This plate closes the inner end of a breakaway joint's case on a car wash arm, and must also end the case's tipping at 8° either way against the fixed socket that passes through it. The socket is 58 mm square, with its corners rounded to 70 mm diameter, and the tipping axis crosses its centre; the plate's front face lies 27 mm behind that axis, against a case 100 mm square and two bearing blocks inside it. Measured from the centre, along the tipping direction and across it, four M8 bolts at ±36 and ±37.7 mm pull on the plate with 9.2 kN together, or 10.9 kN when the arm is struck, M6 screws sit at (−16, −37.7) and (16, 37.7), and a sensor with an M8 × 1 thread screws in at (−16, 37.7). It lives in spray; 200 a year.

The opening does the stopping, so its size follows from the angle. With a plate 8 mm thick the far face is 35 mm behind the axis, and the socket touches its edge at 8° if the opening measures 58 / cos 8° + 2 × 35 × tan 8° = 68.4 mm. Across the tipping direction 60 mm is enough, 1 mm a side.

Stainless 304 suits the spray, and its edge takes the knocks better than the aluminium around it would. The bolt heads stand directly over the bearing blocks, so the plate is squeezed rather than bent.

Laser cutting gives the outline, the opening and all the holes in one pass; only the sensor's M8 × 1 thread is tapped afterwards. The outline is 100 mm square with 8 mm corners, like the case.

The model, in build123d:

```python
"""Knuckle plate. x runs along the tipping direction; z = 0 is the far face, 35 behind the tipping axis, and z points to the case."""

import math
from build123d import *

SIDES = (-1, 1)  # left, right
CLEAR = {3: 3.2, 4: 4.5, 5: 5.5, 6: 6.6, 8: 9, 10: 11, 12: 13.5, 14: 15.5, 16: 18}
TIP = 8
SOCKET_FLATS = 58
SOCKET_FACE = 13
PIN_BUSH_FLANGE = (24, 1)
PIN_PLAY = 0.2
PIN_SEAT = SOCKET_FLATS / 2 + PIN_PLAY + PIN_BUSH_FLANGE[1]  # the bearing blocks begin this far from the centre
JOWL = (88, 15, 40)  # a bearing block
JOWL_Y = PIN_SEAT + JOWL[1] / 2
JOWL_HOLES = 16
CASE = 100
CASE_WALL = 4
CASE_BOLT_X = 36
CASE_START, MOUTH_T = SOCKET_FACE - JOWL[2], 8
MOUTH_FACE = CASE_START - MOUTH_T
MOUTH = (SOCKET_FLATS / math.cos(math.radians(TIP)) - 2 * MOUTH_FACE * math.tan(math.radians(TIP)), SOCKET_FLATS + 2)  # its edges stop the tipping
CRASH_D = 8
CUT = Mode.SUBTRACT


def corners(w, h):
    return [(a * w / 2, b * h / 2) for a in SIDES for b in SIDES]


CASE_BOLTS = corners(2 * CASE_BOLT_X, 2 * JOWL_Y)
JOWL_SCREWS, CRASH_AT = [(s * JOWL_HOLES, s * JOWL_Y) for s in SIDES], (-JOWL_HOLES, JOWL_Y)

with BuildPart() as plate:
    with BuildSketch():
        RectangleRounded(CASE, CASE, 2 * CASE_WALL)
        RectangleRounded(*MOUTH, 10, mode=CUT)
        for d, places in ((CLEAR[8], CASE_BOLTS), (CLEAR[6], JOWL_SCREWS), (CRASH_D, [CRASH_AT])):
            with Locations(*places):
                Circle(d / 2, mode=CUT)
    extrude(amount=MOUTH_T)

result = plate.part
```
